A wind-up tin robot of about 90 g stands on two fixed feet. Design the foot; 40,000 are needed a year. Sizes are from the table, below the middle of the leg.

- The leg, 8 mm wide and 21 deep, stands on the foot at 6 mm height. Four tabs, 3.2 wide and 0.23 thick, come down from it at 3.9 to either side and 6 fore and aft, to be turned over below.
- A steel strip 0.6 thick passes down through the middle. It is 14 long fore and aft and swings 1.8 each way.
- A flat sole, 0.23 thick, closes the foot and must be held by it.
- The robot's centre of mass is 75 up; it must stand on a 10 degree slope.
- The other foot's middle is 32.5 away. Length is 50 at most.
- A drop puts 60 N on one foot.
- It carries printed decoration.

On a 10 degree slope the centre of mass moves 75 × tan 10° = 13 mm, so a foot 43 mm long, 21.5 each way, has room to spare. At 26 mm wide it leaves over 6 mm to its neighbour.

It is drawn from 0.23 mm steel sheet, tinned and printed flat. The draw is only about 5.5 mm deep. The walls lean 9 degrees above a small step, and the outer edges are rounded to 0.75.

The rim ends 0.46 mm above the table: one thickness for the sole, one for the six tabs that fold under it, one on each side of the hexagon. These tabs are what the robot stands on.

Four slots take the leg's tabs. The middle slot is 1 × 19.6 mm; the strip needs 14 + 2 × 1.8 = 17.6. The leg's edge is 58 mm round, of which 58 − 4 × 3.5 = 44 mm bears beside its tabs' slots. In a drop it presses with about 1.4 N/mm on the top, which a drop test must confirm.

The part in FreeCAD (millimetres):

```python
"""Foot."""

from math import cos, radians, sin, tan

import FreeCAD as App
import Part
from FreeCAD import Vector

TIN = 0.23  # tinplate of the shells
TAB_R = TIN / 2
TAB_W = 3.2
TAB_L = 2.2
TAB_CORNER_R = 1
TAB_PLAY = 0.15
SLOT_L = TAB_W + 2 * TAB_PLAY
SLOT_W = TIN + 2 * TAB_R
FOOT_TOP = 6
FOOT_RIM = 2 * TIN
FOOT_L = 43
FOOT_W = 26.2
FOOT_TOE_W = 12
FOOT_CORNER_R = 3
FOOT_SKIRT_TOP = 1.8
FOOT_STEP = 0.7
FOOT_STEP_ANGLE = 50
FOOT_DRAFT = 9
FOOT_EDGE_R = 0.75
STRIP_SLOT_W = 1
FOOT_SLOT_L = 19.6
LEG_W = 8
LEG_TAB_Y = 6
X = Vector(1, 0, 0)
Z = Vector(0, 0, 1)
SIDES = (1, -1)


def tab(root, toward, rise=TIN):
    """Down through what the tab holds, then flat over it. root: in the middle of the sheet's edge."""
    bend = Vector(TIN / 2 + TAB_R, -TAB_W / 2, TIN / 2 - rise)
    halfway = Vector(-1, 0, -1).normalize()
    r_out = TAB_R + TIN
    inside = Part.Arc(bend - X * TAB_R, bend + halfway * TAB_R, bend - Z * TAB_R)
    outside = Part.Arc(bend - Z * r_out, bend + halfway * r_out, bend - X * r_out)
    stem = Z * (rise - TIN / 2)
    land = X * TAB_L
    flat_end = Part.makePolygon([inside.EndPoint, inside.EndPoint + land, outside.StartPoint + land, outside.StartPoint])
    root_end = Part.makePolygon([outside.EndPoint, outside.EndPoint + stem, inside.StartPoint + stem, inside.StartPoint])
    profile = Part.Wire([inside.toShape()] + flat_end.Edges + [outside.toShape()] + root_end.Edges)
    strip = Part.Face(profile).extrude(Vector(0, TAB_W, 0))
    corners = [
        e for e in strip.Edges
        if abs(e.CenterOfMass.x - bend.x - TAB_L) < 1e-3 and abs(abs(e.CenterOfMass.y) - TAB_W / 2) < 1e-3
    ]
    strip = strip.makeFillet(TAB_CORNER_R, corners)
    return strip.transformed(App.Placement(root, App.Rotation(X, toward)).toMatrix())


def level(edges, z):
    """The edges that lie flat at height z."""
    return [e for e in edges if all(abs(v.Z - z) < 1e-3 for v in e.Vertexes)]


FOOT_CORNERS = [Vector(x, y, 0) for x, y in ((FOOT_TOE_W / 2, -FOOT_L / 2), (FOOT_W / 2, 0), (FOOT_TOE_W / 2, FOOT_L / 2), (-FOOT_TOE_W / 2, FOOT_L / 2), (-FOOT_W / 2, 0), (-FOOT_TOE_W / 2, -FOOT_L / 2))]
FOOT_SIDES = [((a + b) * 0.5, Z.cross(b - a).normalize()) for a, b in zip(FOOT_CORNERS, FOOT_CORNERS[1:] + FOOT_CORNERS[:1])]  # middle, way in
LEG_TABS = [(sx * (LEG_W - TIN) / 2, sy * LEG_TAB_Y) for sx in SIDES for sy in SIDES]


def foot_outline(inset, z):
    """The rounded outline at height z, drawn in by inset."""
    r = FOOT_CORNER_R - inset
    arcs = []
    for k, corner in enumerate(FOOT_CORNERS):
        before, after = FOOT_SIDES[k - 1][1], FOOT_SIDES[k][1]
        centre = corner + (before + after) * (FOOT_CORNER_R / (1 + before.dot(after))) + Z * z
        between = (before + after).normalize()
        arcs.append(Part.Arc(centre - before * r, centre - between * r, centre - after * r))
    edges = []
    for arc, following in zip(arcs, arcs[1:] + arcs[:1]):
        edges += [arc.toShape(), Part.makeLine(arc.EndPoint, following.StartPoint)]
    return Part.Wire(edges)


def foot_form(depth=0.0):
    """The drawn form, its walls and top set in by depth."""
    step_top = FOOT_SKIRT_TOP + FOOT_STEP / tan(radians(FOOT_STEP_ANGLE))
    top_inset = FOOT_STEP + (FOOT_TOP - step_top) * tan(radians(FOOT_DRAFT))
    rings = []
    # inset, height, lean of the wall below and above
    for inset, z, below, above in (
        (0, FOOT_RIM, 0, 0),
        (0, FOOT_SKIRT_TOP, 0, FOOT_STEP_ANGLE),
        (FOOT_STEP, step_top, FOOT_STEP_ANGLE, FOOT_DRAFT),
        (top_inset, FOOT_TOP, FOOT_DRAFT, 90),
    ):
        lean = radians((below + above) / 2)
        shift = depth / cos(radians((above - below) / 2))
        rings.append((inset + shift * cos(lean), z - shift * sin(lean)))
    form = Part.makeLoft([foot_outline(inset, z) for inset, z in rings], True, True)
    skirt_z, step_z, top_z = [z for _, z in rings[1:]]
    for z, r in ((top_z, FOOT_EDGE_R - depth), (step_z, FOOT_EDGE_R + depth), (skirt_z, FOOT_EDGE_R - depth)):
        form = form.makeFillet(r, level(form.Edges, z))
    return form


def foot_shell():
    """The tin skin of the drawn form, open at its rim, with its tabs folded."""
    skin = foot_form().cut(foot_form(TIN))
    tabs = [tab(middle + inward * (TIN / 2) + Z * FOOT_RIM, inward) for middle, inward in FOOT_SIDES]  # tabs under the sole
    return skin.multiFuse(tabs).removeSplitter()


def foot_slots():
    depth = 2 * TIN
    slots = []
    for x, y, width, length in [(0, 0, STRIP_SLOT_W, FOOT_SLOT_L)] + [(x, y, SLOT_W, SLOT_L) for x, y in LEG_TABS]:
        slots.append(Part.makeBox(width, length, depth, Vector(x - width / 2, y - length / 2, FOOT_TOP - depth)))
    return slots


foot = foot_shell()
for slot in foot_slots():
    foot = foot.cut(slot)

result = foot
Part.show(result)
```
